This is the last gear and output shaft, in one, of a steering servo. 20,000 a year; greased, but damp at its outer end. Datum: z up from the housing's bottom, on the shaft's axis, mm.

- Driven by an 11-tooth pinion: module 0.4, 20°, shift +0.4, 10.0 away; ratio 39:11; teeth from z 17.95 when it floats highest.
- Lower bearing 6×10×3, z 15.65–18.65, its inner ring on a fixed post. Upper bearing, same size, z 21.5–24.5, its outer ring in the roof. Float 0.2.
- Other gears turn above z 20.65 and, on the pinion's side, below z 15.45.
- Steering arm: standard 25-tooth spline, 5.9 outside, top z 29.6, M3 screw.
- Angle sensor: blade 3 wide, 1.86 thick, sprung, tip z 20.6; no play.
- Stops: a fixed track, radius 5.1–7.25, floor z 13.2, ends ±108°; stop at ±100°.
- Load: 0.86 N m, with 86 N sideways at z 27.7.

Spline, stop lug and sensor slot would each be a separate cut from bar, so I mould the blank in metal, in stainless steel 420, which hardens and stands damp. The M3 thread is tapped and the 39 teeth are hobbed. Then it is hardened, and both bearing seats are ground true to the teeth.

The wheel is 2.45 mm wide, so at the top of its float it ends at z 20.5, 0.15 mm under the next gear. At 110 N its roots see at worst 110/(2.35 × 0.4 × 0.3) = 390 MPa.

The 14 mm hub hangs below the wheel and takes the lower bearing inside. Its 9.992 mm seat presses on the outer ring. The upper journal is 5.995 mm and slides into its ring.

The slot is 1.8 mm wide for the 1.86 mm blade, so the blade stays sprung. The lug is 16° wide, which with track ends at 108° stops it at 100°.

The part in CadQuery (millimetres):

```python
"""Output gear."""

from math import acos, cos, degrees, pi, radians, sin, tan
import cadquery as cq


def polar(radius, angle):
    return radius * cos(radians(angle)), radius * sin(radians(angle))


class Gear:
    def __init__(self, module, teeth, shift, thinning, pressure_angle=20):
        self.module = module
        self.teeth = teeth
        self.shift = shift
        self.thinning = thinning  # its half of the mesh's backlash
        self.pressure_angle = pressure_angle

    @property
    def pitch_r(self):
        return self.module * self.teeth / 2

    @property
    def tip_r(self):
        return self.pitch_r + self.module * (1 + self.shift)

    @property
    def root_r(self):
        return self.pitch_r - self.module * (1.25 - self.shift)


LEAD_IN = 0.3
SHIFT = 0.4
SLOW_THINNING = 0.01
WHEEL_4 = Gear(0.4, 39, -SHIFT, SLOW_THINNING)
END_PLAY = 0.2  # the output, and the gears of each pin, float by this
GEAR_3_Z = 17.85
BEARING_BORE, BEARING_D, BEARING_B = 6.0, 10.0, 3.0
HUB_SEAT_D = BEARING_D - 0.008
JOURNAL_D = BEARING_BORE - 0.005
INNER_RING_D, OUTER_RING_BORE = 7.0, 8.8
LOW_BEARING_Z, TOP_BEARING_Z = 15.65, 21.5
SHOULDER_Z = TOP_BEARING_Z - END_PLAY
RING_RELIEF = 0.15
HUB_D, WHEEL_4_Z, WHEEL_4_B = 14.0, GEAR_3_Z, 2.45  # the wheel stays under the third wheel at both ends of their float
SPLINE_TEETH, SPLINE_D, SPLINE_ROOT_D, SPLINE_LAND = 25, 5.9, 5.2, 0.08  # standard 25T servo spline, V serration
SPLINE_Z, SPLINE_TOP, SPLINE_CHAMFER, SPLINE_LEAD = 25.8, 29.6, 0.5, 0.7
HORN_THREAD, HORN_THREAD_DEPTH, HORN_DRILL_D, HORN_DRILL_DEPTH = 3.0, 6.6, 2.5, 7.4  # M3
SLOT_L, SLOT_W, SLOT_R, SLOT_DEPTH = 3.9, 1.8, 0.3, 2.0  # takes the potentiometer's blade
STOP_INNER_R, STOP_ANGLE, STOP_Z = 5.35, 16, 13.45


def tooth_half_angle(gear, r):
    alpha = radians(gear.pressure_angle)
    beta = acos(min(gear.pitch_r * cos(alpha) / r, 1))
    thickness = gear.module * (pi / 2 + 2 * gear.shift * tan(alpha)) - gear.thinning
    return degrees(thickness / (2 * gear.pitch_r) + (tan(alpha) - alpha) - (tan(beta) - beta))


def teeth(gear, z, tip):
    """Outline of involute teeth, the first on +X. tip: their outer radius."""
    root = gear.root_r
    foot = max(root, gear.pitch_r * cos(radians(gear.pressure_angle)))
    middle = (foot + tip) / 2
    foot_a, middle_a, tip_a = [tooth_half_angle(gear, r) for r in (foot, middle, tip)]
    pitch = 360 / gear.teeth
    outline = cq.Workplane("XY", origin=(0, 0, z)).moveTo(*polar(root, -foot_a))
    for k in range(gear.teeth):
        a = k * pitch
        if foot > root:
            outline = outline.lineTo(*polar(foot, a - foot_a))
        outline = (
            outline.threePointArc(polar(middle, a - middle_a), polar(tip, a - tip_a))
            .threePointArc(polar(tip, a), polar(tip, a + tip_a))
            .threePointArc(polar(middle, a + middle_a), polar(foot, a + foot_a))
        )
        if foot > root:
            outline = outline.lineTo(*polar(root, a + foot_a))
        outline = outline.threePointArc(polar(root, a + pitch / 2), polar(root, a + pitch - foot_a))
    return outline.close()


RECESS_Z = LOW_BEARING_Z + BEARING_B + RING_RELIEF


def output_profile():
    """Half section of the output gear, from the floor of the hub's recess round to the spline's end, with the stop lug as a full ring."""
    seat, floor, relief = HUB_SEAT_D / 2, LOW_BEARING_Z + BEARING_B, OUTER_RING_BORE / 2 - 0.2
    wheel_top, journal, journal_end = WHEEL_4_Z + WHEEL_4_B, JOURNAL_D / 2, TOP_BEARING_Z + BEARING_B + 0.2
    return [
        (0, RECESS_Z), (relief, RECESS_Z), (relief, floor), (seat, floor),
        (seat, LOW_BEARING_Z + LEAD_IN), (seat + LEAD_IN, LOW_BEARING_Z),
        (STOP_INNER_R, LOW_BEARING_Z), (STOP_INNER_R, STOP_Z),
        (HUB_D / 2, STOP_Z), (HUB_D / 2, WHEEL_4_Z),
        (WHEEL_4.tip_r, WHEEL_4_Z), (WHEEL_4.tip_r, wheel_top),
        (INNER_RING_D / 2, wheel_top), (INNER_RING_D / 2, SHOULDER_Z),
        (journal, SHOULDER_Z), (journal, journal_end),
        (SPLINE_D / 2, journal_end + LEAD_IN), (SPLINE_D / 2, SPLINE_TOP - SPLINE_LEAD),
        (SPLINE_D / 2 - SPLINE_CHAMFER, SPLINE_TOP), (0, SPLINE_TOP),
    ]


def spline_groove():
    """One V groove of the spline, on +X, carried on past the tips."""
    tip, root = SPLINE_D / 2, SPLINE_ROOT_D / 2
    foot = cq.Vector(root, SPLINE_LAND / 2)
    crest = cq.Vector(*polar(tip, 180 / SPLINE_TEETH - degrees(SPLINE_LAND / 2 / tip)))
    beyond = foot + (crest - foot) * 1.05
    return (
        cq.Workplane("XY", origin=(0, 0, SPLINE_Z))
        .polyline([(foot.x, -foot.y), (beyond.x, -beyond.y), (tip + 0.2, 0), (beyond.x, beyond.y), (foot.x, foot.y)])
        .close()
        .extrude(SPLINE_TOP - SPLINE_Z)
    )


def output_blank():
    """The output gear as it is moulded: with spline, stop lug and blade slot, but without wheel teeth and thread."""
    blank = (
        cq.Workplane("XZ")
        .polyline(output_profile())
        .close()
        .revolve(360, (0, 0), (0, 1))
        # the seam lies on a land of the spline and in a gap of the wheel
        .rotate((0, 0, 0), (0, 0, 1), 6 * 360 / SPLINE_TEETH)
    )
    # all of the stop ring but the lug
    clearance_r = HUB_D / 2 + 1
    stop_clearance = (
        cq.Workplane("XY", origin=(0, 0, STOP_Z - 1))
        .lineTo(*polar(clearance_r, STOP_ANGLE / 2))
        .threePointArc((-clearance_r, 0), polar(clearance_r, -STOP_ANGLE / 2))
        .close()
        .extrude(LOW_BEARING_Z - STOP_Z + 1)
    )
    groove = spline_groove().val()
    grooves = (
        cq.Workplane("XY")
        .polarArray(0, 180 / SPLINE_TEETH, 360, SPLINE_TEETH)
        .eachpoint(lambda loc: groove.moved(loc))
    )
    slot = (
        cq.Workplane("XY", origin=(0, 0, RECESS_Z))
        .box(SLOT_L, SLOT_W, SLOT_DEPTH, centered=(True, True, False))
        .edges("|Z")
        .fillet(SLOT_R)
    )
    return blank.cut(stop_clearance).cut(grooves).cut(slot)


def make_output_gear():
    # the gaps of the wheel
    gaps = (
        cq.Workplane("XY", origin=(0, 0, WHEEL_4_Z))
        .circle(WHEEL_4.tip_r + 1)
        .extrude(WHEEL_4_B)
        .cut(teeth(WHEEL_4, WHEEL_4_Z, WHEEL_4.tip_r + 0.01).extrude(WHEEL_4_B))
    )
    return (
        output_blank()
        .cut(gaps)
        .copyWorkplane(cq.Workplane("XY", origin=(0, 0, SPLINE_TOP)))
        .pushPoints([(0, 0)])
        .cskHole(HORN_THREAD, HORN_THREAD + 0.4, 90, HORN_THREAD_DEPTH)
        .pushPoints([(0, 0)])
        .hole(HORN_DRILL_D, HORN_DRILL_DEPTH)
    )


result = make_output_gear()
```
